Oil and fuel tanks on a work vehicle have a hand opening low in one side, shut by a bolted cover. This piece seals it.

- Tank side: a flat steel ring, 260 mm outside, 200 mm opening, laser-cut and painted.
- Cover side: a flat steel disc, 260 mm across.
- Eight M8 screws on a 230 mm circle pass through.
- Fluid: hydraulic oil in one tank, diesel in the other, up to 80 °C, with a head of about half a metre.
- Must take up paint and slight unevenness, and not creep into the opening.
- Replaced when the tank is cleaned.
- 40 a year for new vehicles.

Both fluids are mineral oils, so the rubber is NBR, which resists them at 80 °C. One material then serves both tanks.

A flat ring cut from 2 mm sheet covers the whole steel face, 200 to 260 mm. Squeezed by 0.3 mm, or 15 %, it follows paint and small waves in the plates. The pressure is only a few kilopascals, so a groove and O-ring would add machining for nothing.

The eight holes are 9 mm. They leave 10.5 mm of rubber on each side, so the seal is unbroken inside the screws, and the screws also keep the ring from creeping inward. Laser cutting needs no knife tool, which suits 40 a year.

The part in CadQuery (millimetres):

```python
"""Cleaning gasket."""

import cadquery as cq

CLEAN_OUT_D = 200
CLEAN_RING_D = 260
GASKET_T = 2

t = GASKET_T
hole_d = 9

result = (
    cq.Workplane("XY")
    .circle(CLEAN_RING_D / 2)
    .circle(CLEAN_OUT_D / 2)
    .polarArray((CLEAN_OUT_D + CLEAN_RING_D) / 4, 0, 360, 8)
    .circle(hole_d / 2)
    .extrude(t)
)
```
